A robot's stub antenna screws onto a slim adapter and gets knocked by branches and door frames. This part gives the antenna's foot a broader seat than the adapter offers.

Requirements, from the adapter's top shoulder downward:
- Adapter: round body, 22 mm in diameter and 38 mm long, with an M16 thread standing up from its shoulder.
- Antenna: 39 mm in diameter at its foot, 70 mm tall, screwed down to the level of that shoulder.
- A knock of 50 N at the antenna's tip must not work the thread loose.
- The part must fit without changing the adapter, and come off again.
- Everything rides on a spring base, so it should be light.
- Outdoors, in all weather.
- One per robot, 100 a year.

The knock makes 50 N × 70 mm = 3.5 N m at the antenna's foot. On the bare adapter the foot would tilt about an 11 mm radius and pull on the thread with 318 N. A seat as wide as the foot, 19.5 mm in radius, cuts that to 180 N.

So the part is a split collar, 44 mm in diameter and 12 mm high, set level with the adapter's shoulder. The antenna is then screwed down onto both.

Its bore is 22.1 mm and slides over the body. A 2 mm slot runs out through a 16 mm wide lug, where one M4 screw, 29 mm from the axis, draws it tight: clearance hole in one half, thread in the other. The adapter stays as bought.

6061 keeps the weight on the spring low. The outline and the slot are milled from 12 mm plate, and the cross hole is drilled in a second clamping.

The part in FreeCAD (millimetres):

```python
"""Antenna clamp. z runs up from its underside; the adapter's shoulder is level with its top, at z = 12."""

import FreeCAD as App
import Part
from FreeCAD import Vector

CLEAR = {3: 3.4, 4: 4.5, 5: 5.5, 6: 6.6, 8: 9}
Y = Vector(0, 1, 0)

# Ring and lug, with the lug's outer corners rounded
ring = Part.makeCylinder(44 / 2, 12)
lug = Part.makeBox(36, 16, 12, Vector(-36, -8, 0))
corners = [e for e in lug.Edges if e.BoundBox.ZLength > 11 and e.CenterOfMass.x < -35]
lug = lug.makeFillet(2, corners)
clamp = ring.fuse(lug).removeSplitter()

# Bore and slit
bore = Part.makeCylinder(22.1 / 2, 12)
slit = Part.makeBox(40, 2, 12, Vector(-40, -1, 0))
clamp = clamp.cut(bore.fuse(slit)).removeSplitter()

# Screw holes, each from its side of the lug into the slit
clearance_hole = Part.makeCylinder(CLEAR[4] / 2, 8, Vector(-29, -8, 6), Y)
screw_hole = Part.makeCylinder(4 / 2, 8, Vector(-29, 8, 6), -Y)
clamp = clamp.cut(clearance_hole).cut(screw_hole)

result = clamp
Part.show(result)
```
